We need 400 lids a year for the running bay of a gel electrophoresis instrument. The lid keeps hands off 400 V and is opened for every gel. Measure from the hinge axis, a 6 mm rod. The bay is 269 mm wide at the bottom, 88 mm below the axis, widens upwards by 0.6° a side, and is open at the front. Its deck, on which the closed lid rests, lies 68 mm below the axis and ends 5 mm behind the bowed face; its back wall stands 13 mm behind the axis. The instrument's top surface passes 8.8 mm above the axis and falls 6° towards the front, where the bowed face lies 220 to 250 mm ahead. Applicators under the lid rise to 20 mm below the axis, 117 to 162 mm ahead. On the right, a 4 mm lock bolt enters 198.5 mm ahead and 48 below; two switches look for 6 x 3 mm magnets at 166.5 ahead, 48 below, and 182.5 ahead, 61 below. Rubber washers 3 mm thick fit on the rod at both sides as brakes. It should lift with under 10 N, near a plate at 65 °C.

The lid has to follow a bowed, sloping surface and stay light, so it is moulded in flame-retardant PC-ABS with 3 mm walls, about 0.4 kg. Its front wall runs down to the bottom of the bay and closes the open front. A rounded finger tab stands about 14 mm proud at the bottom edge, as far from the hinge as possible, where the lifting force is least.

The cheeks taper inwards by 0.6° for draft while the bay widens, so at the hinge there is about 2.5 mm on each side. The 3 mm washers are squeezed into that gap, and both brake the lid and centre it. The cheeks are deep only towards the front, where the lock and magnets need them. Hinge, bolt and magnet holes run across the pull and are drilled in a jig; the bolt's eye is 6.1 mm, so a small sideways error doesn't block the lock.

CAD program (CadQuery, mm):

```python
"""Lid. The hinge axis runs along x at y = -1.5, z = 183; ahead is -y, up is +z, and the lid's middle is at x = -217."""

from math import cos, radians, sin

import cadquery as cq

HALF = 375
FRONT = -253
SKIRT = 95
BOW, BEVEL, BEVEL_DROP = 2000, 14, 6
TOP_Z, SLOPE = 192, 6
SEAM = 40
WALL = 3
DRAFT = 1
SEAM_DRAFT = 0.6
# x runs up the slope, y stands square on the top
TOP = cq.Plane(
    origin=(0, 0, TOP_Z),
    xDir=(0, cos(radians(SLOPE)), sin(radians(SLOPE))),
    normal=(1, 0, 0),
)
BED_X = -217
TUB_HALF = 134.5
LID_BACK = 6
LID_GAP = 0.7
SCOOP_AT, SCOOP_R, SCOOP_H = (-121, -213), 50, 50
HINGE, LID_EYE, LID_MAGNETS = (-1.5, 183), (-200, 135), [(-168, 135), (-184, 122)]
HINGE_D = 6
DECK = 115


def holes(spots, d, x0, x1):
    """Round cutters along x, from x0 to x1."""
    return cq.Workplane("YZ", origin=(x0, 0, 0)).pushPoints(spots).circle(d / 2).extrude(x1 - x0)


LID_HALF = TUB_HALF - LID_GAP
LID_FRONT = -280


def hull(inset=0):
    """The instrument's outer shape at the front: bowed face, sloping top, bevelled edge, and the lid's finger tab."""
    rim = BOW - BEVEL - inset / 5
    top = (
        cq.Workplane(TOP)
        .center(FRONT + BOW, -inset)
        .polyline([
            (0, 0),
            (rim, 0),
            (rim + 2 * BEVEL, -2 * BEVEL_DROP),
            (rim + 2 * BEVEL, -120),
            (0, -120),
        ])
        .close()
        .revolve(360, (0, 0, 0), (0, 1, 0))
    )
    body = (
        cq.Workplane("XY", origin=(0, FRONT + BOW, SKIRT))
        .circle(BOW - inset)
        .extrude(120, taper=DRAFT)
        .intersect(cq.Workplane("XY", origin=(0, -100, SKIRT)).box(2 * (HALF - inset), 320, 400))
        .intersect(top)
    )
    if not inset:
        # both edges of the bevel
        body = body.edges().filter(
            lambda e: e.BoundingBox().zmin > SKIRT + 1
            and e.BoundingBox().xlen > 1
            and e.Center().y < SEAM
        ).fillet(2)
    scoop = (
        cq.Workplane("XY", origin=(*SCOOP_AT, SKIRT))
        .circle(SCOOP_R - inset)
        .extrude(SCOOP_H, taper=18)
    )
    return body.union(scoop)


def bay(inset=0):
    """The lid's share of the hull."""
    return (
        cq.Workplane("XY", origin=(BED_X, (LID_FRONT + LID_BACK) / 2, SKIRT))
        .rect(2 * (LID_HALF - inset), LID_BACK - LID_FRONT - 2 * inset)
        .extrude(120, taper=SEAM_DRAFT)
    )


LID_CHEEK = [(-280, SKIRT), (20, SKIRT), (20, HINGE[1] - 8), (-20, HINGE[1] - 8), (-165, DECK), (-280, DECK)]

under = (
    cq.Workplane("YZ")
    .polyline(LID_CHEEK)
    .close()
    .extrude(-HALF)
    .union(bay(WALL))
    .intersect(hull(WALL))
)

lid = (
    hull()
    .intersect(bay())
    .cut(under)
    .intersect(
        cq.Workplane("XY", origin=(BED_X, FRONT / 2, SKIRT + 0.5))
        .box(2 * HALF, 2 * HALF, 200, centered=(True, True, False))
    )
)

# Holes that are drilled afterwards, in a jig.
for s in (-1, 1):
    lid = lid.cut(holes([HINGE], HINGE_D + 0.2, BED_X + s * LID_HALF, BED_X + s * (LID_HALF - 5)))
lid = lid.cut(holes([LID_EYE, *LID_MAGNETS], 6.1, BED_X + LID_HALF, BED_X + LID_HALF - 5))

result = lid
```
